Each end of a pump's motor shaft drives a piston rod through an eccentric, which also has to balance part of the moving mass. Axial places count outward from the cylinder's centre plane.

- Shaft end: 9.98 mm in diameter, from a shoulder at −5 mm. A flat, 4 mm from the axis, starts at +10 mm and faces away from the throw.
- Throw: 8 mm.
- Rod bearing: bore 30 mm, 9 mm wide, centred on the plane, inner ring 35.4 mm outside. It is pressed on from the motor's side. The rod is 10 mm wide.
- Outboard face at +22 mm: the fan's hub stops against it.
- Free turning radius: 42 mm.
- Beyond the rod, provide at least 0.8 kg mm of unbalance opposite the throw.
- Loads: 190 N from the rod, 1.6 N m of torque, 1,400 rpm.
- A key reaches in radially at +16 mm.
- Quantity: 40,000 a year.

Journal, shoulder and counterweight are one sintered steel part on three levels with straight walls. At 40,000 a year that saves milling an offset shape from bar. The bore is reamed and the journal ground.

The 30 mm journal, set off by 8 mm, leaves 15 − 8 − 5 = 2 mm of wall beside the 10 mm bore. A 34 mm shoulder stops the bearing's inner ring and stays below its 35.4 mm outside, so it can't rub on the seal.

The counterweight is a half disc of radius 30.5 mm, from 6.5 to 22 mm, which clears the rod by 1.5 mm. It gives ⅔ × 30.5³ × 15.5 × 6.9 g/cm³ = 2.0 kg mm. The metal on the throw's side and the screw hole take back about half, so 1.0 kg mm remains.

An M6 set screw at 16 mm presses on the shaft's flat. Its thread ends 16 mm from the axis, and a 6.6 mm hole leads in from outside.

The part in OpenSCAD (millimetres):

```openscad
// Eccentric.

$fn = 180;

THROW = 8;
CLEAR_6 = 6.6;
SET_SCREW_X = 16;
ROD_BEARING = [30, 35.4, 47, 9];
END_D = 10;
JOURNAL_FIT = 0.005;
PRESS_LEAD = 0.25;
JOURNAL_X = -5;
SHOULDER_D = 34;
WEIGHT_X = 6.5;
WEIGHT_END = 22;
WEIGHT_R = 30.5;
SET_THREAD_Y = 16;
WEIGHT_FILLET = 3;
eps = 0.01;

// A hole from a point, along +y.
module drill(at, d, depth) {
    translate(at)
        rotate([-90, 0, 0])
            cylinder(d = d, h = depth);
}

// Half disc and shoulder, with the corners between them rounded.
module weight() {
    offset(r = WEIGHT_FILLET) offset(delta = -WEIGHT_FILLET)
        offset(r = -WEIGHT_FILLET) offset(delta = WEIGHT_FILLET)
            union() {
                intersection() {
                    circle(WEIGHT_R);
                    translate([-WEIGHT_R - 1, 0])
                        square([2 * WEIGHT_R + 2, WEIGHT_R + 1]);
                }
                translate([0, -THROW])
                    circle(d = SHOULDER_D);
            }
}

// The journal, with a lead chamfer at its free end.
module journal() {
    r = (ROD_BEARING[0] + JOURNAL_FIT) / 2;
    translate([0, -THROW, JOURNAL_X]) {
        cylinder(r1 = r - PRESS_LEAD, r2 = r, h = PRESS_LEAD);
        translate([0, 0, PRESS_LEAD])
            cylinder(r = r, h = WEIGHT_X - JOURNAL_X - PRESS_LEAD);
    }
}

// Journal, shoulder and counterweight, on three levels.
module eccentric_compact() {
    translate([0, 0, WEIGHT_X])
        linear_extrude(WEIGHT_END - WEIGHT_X)
            weight();
    translate([0, -THROW, ROD_BEARING[3] / 2])
        cylinder(d = SHOULDER_D, h = WEIGHT_X - ROD_BEARING[3] / 2);
    journal();
}

difference() {
    eccentric_compact();
    translate([0, 0, JOURNAL_X - eps])
        cylinder(d = END_D, h = WEIGHT_END - JOURNAL_X + 2 * eps);
    drill([0, 0, SET_SCREW_X], 6, WEIGHT_R);
    drill([0, SET_THREAD_Y, SET_SCREW_X], CLEAR_6, WEIGHT_R);
}
```
